When a floor scrubber follows a wall, a roller at each end of its squeegee must touch before the squeegee does, and roll along. Please design that roller; 1,600 a year.

It turns on an upright 10 mm shoulder screw. The shoulder is 16 mm long above a steel plate, and the head is 16 mm across and 7 mm high. From the screw's axis, the plate's edge reaches 17 mm outward and the rubber blade's tip 12 mm. Keep at least 15 mm beyond the plate. A second roller's axis is 79 mm away, and that roller has a radius of 22 mm. The worst push from a wall is 1 kN. Water, detergent and grit reach everything, nobody will grease it, and it must not mark walls.

Running wet on steel without grease points to acetal. At this volume it is turned from rod, with no mould to pay for.

The rim is 78 mm across, so it leads the plate's edge by 22 mm and leaves 18 mm to the second roller. It is 17.5 mm high and stands on a 22 mm foot 5 mm high, so only the foot rubs on the plate and grit can fall out from under the rim.

The bore is 10.2 mm over 15.4 mm of length. On the 16 mm shoulder that leaves 0.6 mm of end play, so tightening the screw can't clamp the roller. Its chamfers leave 14.4 mm to bear, so at 1 kN the mean pressure is 1000 / (10 × 14.4) = 6.9 MPa. But the wall pushes at the middle of the rim, only 1.15 mm below the upper end of that length. The bore is 0.2 mm loose on the screw, so the roller tips, and until its lower end meets the screw's far side only the top 3 × 1.15 = 3.45 mm bears. The pressure at the upper end can then reach 2 × 1000 / (10 × 3.45) = 58 MPa. Acetal yields at about 65 MPa, so it holds, but with little to spare. A 24 mm counterbore sinks the screw's head until it stands only half a millimetre out of the top, where it can't catch on a wall.

The part in build123d (millimetres):

```python
"""Guide roller."""

import math
from build123d import *

PIVOT_D = 10
ROLLER_D = 78


def turns_of(corners, closed):
    """Each corner with the directions before and after it, and the angle between them."""
    points = [Vector(c[0], c[1]) for c in corners]
    for k, point in enumerate(points):
        before, after = point - points[k - 1], points[(k + 1) % len(points)] - point
        if not closed and k in (0, len(points) - 1):
            before = after = after if k == 0 else before
        before, after = before.normalized(), after.normalized()
        left = Vector(-before.Y - after.Y, before.X + after.X).normalized()
        yield point, before, after, left, math.atan2(before.cross(after).Z, before.dot(after)), corners[k][2] if len(corners[k]) > 2 else 0


def parallel(corners, inset, closed=True):
    """The outline that runs inset to the left of this one."""
    moved = []
    for point, _, _, left, turn, radius in turns_of(corners, closed):
        point += left * (inset / math.cos(turn / 2))
        moved.append((point.X, point.Y, max(radius - math.copysign(1, turn) * inset, 0) if radius and abs(turn) > 1e-6 else 0))
    return moved


def run(corners, inset=0.0, closed=True):
    """The lines and arcs of an outline."""
    bends, edges = [], []
    for point, before, after, left, turn, radius in turns_of(parallel(corners, inset, closed), closed):
        reach = radius * math.tan(abs(turn) / 2)
        bends.append((point - before * reach, point + left * math.copysign(radius / math.cos(turn / 2) - radius, turn), point + after * reach, radius))
    for k, (start, middle, end, radius) in enumerate(bends):
        if radius:
            edges.append(Edge.make_three_point_arc(start, middle, end))
        following = bends[(k + 1) % len(bends)][0]
        if (closed or k < len(bends) - 1) and (following - end).length > 1e-4:
            edges.append(Edge.make_line(end, following))
    return edges


def outline(corners, inset=0.0):
    return Face(Wire(run(corners, inset)))


def spun(section, mode=Mode.ADD):
    """Revolves corners (radius, height) about z."""
    revolve(FRONT * outline(section), Axis.Z, mode=mode)


def stepped(steps, bores=(), lead=0.5):
    """The half section of a turned piece: (diameter, from, to) outside and inside, with lead-in chamfers."""
    def side(rows, way):
        points = []
        for k, (d, low, high) in enumerate(rows):
            r, edge = d / 2, [d and (not 0 <= n < len(rows) or (d - rows[n][0]) * way > 2 * lead) for n in (k - 1, k + 1)]
            points += [(r - way * lead, low), (r, low + lead)] if edge[0] else [(r, low)]
            points += [(r, high - lead), (r - way * lead, high)] if edge[1] else [(r, high)]
        return points
    return side(steps, 1) + side(bores or [(0, steps[0][1], steps[-1][2])], -1)[::-1]


FRONT = Plane.XZ  # u = x, v = z, height toward -y
ROLLER = [(22, 0, 5), (ROLLER_D, 5, 22.5)], [(PIVOT_D + 0.2, 0, 15.4), (24, 15.4, 22.5)]

with BuildPart() as roller:
    spun(stepped(*ROLLER))

result = roller.part
```
